This part closes the blind end of a grab's hydraulic cylinder and hangs it on a hinge pin. Distances run from the pin's axis along the cylinder.

- Barrel: steel tube, 60 mm bore, 75 mm outside, beginning at 32 mm.
- Piston: stops against this part at 42 mm, with up to 56 kN.
- Pin: 34.9 mm, turning in two hardened bushes, each 42 mm outside and 30 mm long, one from each side. They are greased through one DIN 71412 M6 nipple.
- Levers stand each side, with inner faces 78 mm apart.
- Two tubes cross between the levers, with their near faces 50 and 75 mm from the pin's axis.
- Oil at 300 bar pushes with 85 kN; opening pulls with 56 kN. Once worn blades let the piston run out to the barrel's far end, the 85 kN pulls on the barrel.
- No leak is allowed at the barrel.
- 150 a year, outdoors.

Eye and end plug are one piece, so no joint lies between the oil's thrust and the pin. It is milled from a block of S355, its round end is turned, and the eye is bored after the part is welded to the barrel.

The eye is 65 mm outside and 76 mm wide, 1 mm clear of each lever. With a 42 mm seat, 11.5 mm of wall remains; the 56 kN pull gives 32 MPa. The two bushes leave 16 mm between them, and the M6 grease hole opens into that space.

A spigot of 59.8 mm enters the barrel and centres it. Behind it the end slopes from 61 to 75 mm, half of a V for a weld through the barrel's whole wall. It carries most when the piston stands at the far end: 85,000 / 1,495 mm² = 57 MPa. The weld is dressed flush with the barrel all round, for it passes each lever with 1.5 mm to spare, and with only 0.5 mm when the eye lies against that lever.

Between bush seat and piston stop, 21 mm of solid steel carries the pressure. Hollows of 12 mm radius join the eye to the square end.

The model, in FreeCAD:

```python
"""Cylinder base."""

from math import asin, atan2, cos, hypot, pi, sin
import FreeCAD as App
import Part
from FreeCAD import Vector

FRONT = Vector(0, -1, 0)
BACK = Vector(0, 1, 0)
TAP_DRILL = {6: 5}

SEAT_D = 42
BORE = 60
BARREL_D = 75
CYLINDER_EYE_D = 65
BASE_EYE_W = 76
BARREL_FROM = 32
BOTTOM = 42
V_ROOT = BORE + 1
V_HALF = 4
BASE_COLLAR, BASE_BLANK_D, BASE_WAIST = 24, 108, (44.5, 8, -12)
BASE_OUT = [(BASE_BLANK_D, -CYLINDER_EYE_D), (BASE_BLANK_D, BASE_COLLAR - (BASE_BLANK_D - BARREL_D) / 2), (BARREL_D, BASE_COLLAR), (BARREL_D, BARREL_FROM - V_HALF),
            (V_ROOT, BARREL_FROM), (BORE - 0.2, BARREL_FROM), (BORE - 0.2, BOTTOM - 1), (BORE - 2.2, BOTTOM)]


def grease_hole(radius):
    """M6 for a DIN 71412 nipple, from a round outside into the bush seat."""
    mouth, along = Vector(radius + 0.5, 0, 0), Vector(-1, 0, 0)
    thread = Part.makeCylinder(6 / 2, 7 + 0.5, mouth, along)
    drilling = Part.makeCylinder(TAP_DRILL[6] / 2, radius - SEAT_D / 2 + 3 + 0.5, mouth, along)
    return thread, drilling


def section(outside):
    """Half section of a round piece."""
    points = [Vector(d / 2, 0, z) for d, z in outside]
    points += [Vector(0, 0, outside[-1][1]), Vector(0, 0, outside[0][1])]
    return Part.Face(Part.makePolygon(points + points[:1]))


def base_blank():
    """The eye, and the square end from which collar and spigot are turned."""
    y = -BASE_EYE_W / 2
    eye = CYLINDER_EYE_D / 2
    x, z, r = BASE_WAIST
    corner_x, corner_z = BASE_EYE_W / 2, BASE_COLLAR - 2
    # The waist runs upright out of the eye and turns until it points at the corner
    dx, dz = corner_x - x, corner_z - z
    turn = atan2(dz, dx) - asin(-r / hypot(dx, dz)) - pi / 2
    right = [
        Vector(eye, y, 0),
        Vector(x + r, y, z),
        Vector(x + r * cos(turn / 2), y, z + r * sin(turn / 2)),
        Vector(x + r * cos(turn), y, z + r * sin(turn)),
        Vector(corner_x, y, corner_z),
        Vector(corner_x, y, BOTTOM + 0.5),
    ]
    left = [Vector(-p.x, p.y, p.z) for p in right[::-1]]

    curves = [
        Part.LineSegment(right[0], right[1]),
        Part.Arc(right[1], right[2], right[3]),
        Part.LineSegment(right[3], right[4]),
        Part.LineSegment(right[4], right[5]),
        Part.LineSegment(right[5], left[0]),
        Part.LineSegment(left[0], left[1]),
        Part.LineSegment(left[1], left[2]),
        Part.Arc(left[2], left[3], left[4]),
        Part.LineSegment(left[4], left[5]),
        Part.Arc(left[5], Vector(0, y, -eye), right[0]),
    ]
    return Part.Face(Part.Wire([curve.toShape() for curve in curves]))


piece = base_blank().extrude(Vector(0, BASE_EYE_W, 0))
piece = piece.common(section(BASE_OUT).revolve(Vector(0, 0, 0), Vector(0, 0, 1), 360))

# Bush seat, countersunk at both ends
piece = piece.cut(Part.makeCylinder(SEAT_D / 2, BASE_EYE_W + 2, Vector(0, -BASE_EYE_W / 2 - 1, 0), BACK))
for way in (FRONT, BACK):
    sink = SEAT_D / 2 + 1
    piece = piece.cut(Part.makeCone(sink, 0, sink, way * (BASE_EYE_W / 2), way * -1))

for hole in grease_hole(CYLINDER_EYE_D / 2):
    piece = piece.cut(hole)

result = piece.removeSplitter()
Part.show(result)
```
